- Houses the spring that presses one end of a pinch roll down, and takes the spring's reaction.
- Datum: upper face of the 25 mm plate it stands on, z up. The plate has a 34 mm hole there and four M6 threads on a 63 mm circle.
- Spring: 32 mm outside, 87 mm free, 105 N/mm, foot at z −29.5. A disc 33 mm across and 8 thick lies on it.
- An M16 screw, 40 mm under its head, presses the disc. With its 8 mm locknut on top of the tower, it must be unable to squeeze the spring below 74 mm.
- The roll then lifts the foot up to 4.5 mm more: about 1.8 kN in all.
- Room: a housing stands 41 mm from the axis; a hood hangs 177 mm above the plate.
- 240 a year.

The tower's height is what protects the spring. It is 85 mm tall. With the 8 mm locknut on top, a 40 mm screw reaches down to 85 + 8 − 40 = 53 mm, where its head stops. Less the 8 mm disc, that leaves the spring 74.5 mm long, above the 74 mm limit.

The 34 mm bore gives the disc 0.5 mm a side and runs 67 mm up. A free spring with its disc reaches 65.5 mm, so the tower can be screwed down with no load on it. The 18 mm roof above carries the M16 thread.

Outside, the body is 48 mm, a 7 mm wall. The foot is 78 mm across and 10 thick, 2 mm short of the neighbouring housing. Its four 6.6 mm holes leave the M6 heads 2.5 mm clear of the body. Each screw holds 1.8/4 = 0.45 kN.

All the main faces are round about one axis, so it is turned from C45 bar, then drilled, tapped and blackened.

CAD program (CadQuery, mm):

```python
"""Spring tower."""

import cadquery as cq

TOWER_CIRCLE = 63
TOWER_H = 85
TOWER_BORE = 34
TOWER_FLANGE = 10
TOWER_ROOF = 18

result = (
    cq.Workplane("XY")
    .circle(78 / 2)
    .extrude(TOWER_FLANGE)
    .edges()
    .chamfer(1)
    .faces(">Z")
    .workplane()
    .circle(48 / 2)
    .extrude(TOWER_H - TOWER_FLANGE)
    .faces(">Z")
    .edges()
    .chamfer(1)
    .faces(">Z")
    .workplane()
    .hole(16)
    .faces("<Z")
    .workplane()
    .hole(TOWER_BORE, TOWER_H - TOWER_ROOF)
    .faces("<Z")
    .workplane()
    .polarArray(TOWER_CIRCLE / 2, 45, 360, 4)
    .hole(6.6, TOWER_FLANGE)
)
```
